Between a small gearmotor and a ball screw, inside an oil-filled actuator, we need a link that passes torque but no thrust. Distances run from the gearmotor's mounting face. Its boss ends at 2 mm; its 6 mm shaft ends at 16 mm and has a flat, 2.5 mm off the axis, from 4 mm to the end. The screw's end is a tang 2.5 mm thick and 4.6 mm across, from 17 to 22.4 mm, with a lock nut behind it at 24 mm. The bore round all this is 16.1 mm. Torque is 0.2 N m, 0.4 at peak, in both directions. The motor is pushed onto the tang blind, from behind. Ten a year.

Pushing the motor on blind rules out any screw on the ball screw's side, so that end is a plain slot and only the motor's end is fixed.

The body is a 14 mm brass bar, 19 mm long, which leaves 1 mm all round. It is bored 6.02 mm for the shaft, and an M3 set screw bears on the flat 10 mm from the motor's face. The wall there is 4 mm, enough thread for a 4 mm screw.

The slot is 2.6 mm wide and 6 mm deep, and holds 5 mm of the tang. At 0.4 N m the tang's edges press with about 400 × 6 / (5 × 3.9²) = 32 MPa, which brass bears. A millimetre stays free past the tang's end, so the screw's thrust goes to its bearing and never to the gearbox. Brass turns and slots easily and needs no protection in oil.

The model, in OpenSCAD:

```openscad
/* Coupling. Set-screwed to the gearmotor's flat; its slot takes the ball screw's tang.
   z runs toward the gearmotor, whose mounting face lies at 155. */

$fn = 96;
eps = 0.01;

COUPLING_Z = [133, 152];
TANG_T = 2.5;  // thickness
TANG_Z = [132.6, 138];  // both ends; the tang is slim enough to pass through the screw's bearing and lock nut

COUPLING_R = 7;
COUPLING_SLOT = [TANG_T + 0.1, 6];
COUPLING_FLOOR = TANG_Z[1] + 0.5;
COUPLING_SCREW_Z = COUPLING_Z[1] - 7;
COUPLING_OUT = [
    [COUPLING_R - 0.4, COUPLING_Z[0]],
    [COUPLING_R, COUPLING_Z[0] + 0.4],
    [COUPLING_R, COUPLING_Z[1] - 0.4],
    [COUPLING_R - 0.4, COUPLING_Z[1]]
];
COUPLING_IN = [
    [3.01, COUPLING_Z[1]],
    [3.01, COUPLING_FLOOR],
    [0, COUPLING_FLOOR],
    [0, COUPLING_Z[0]]
];

// A threaded through hole, cut to the thread's outer diameter; it runs along z from the face at 0.
module tapped(size, depth, over = 2) {
    translate([0, 0, -over])
        cylinder(d = size, h = depth + 2 * over);
}

module coupling() {
    difference() {
        rotate_extrude()
            polygon(concat(COUPLING_OUT, COUPLING_IN));

        // slot for the tang
        translate([-1.5 * COUPLING_R, -COUPLING_SLOT[0] / 2, COUPLING_Z[0] - eps])
            cube([3 * COUPLING_R, COUPLING_SLOT[0], COUPLING_SLOT[1] + eps]);

        // set screw
        translate([COUPLING_R, 0, COUPLING_SCREW_Z])
            rotate([0, -90, 0])
                tapped(3, 4.5);
    }
}

coupling();
```
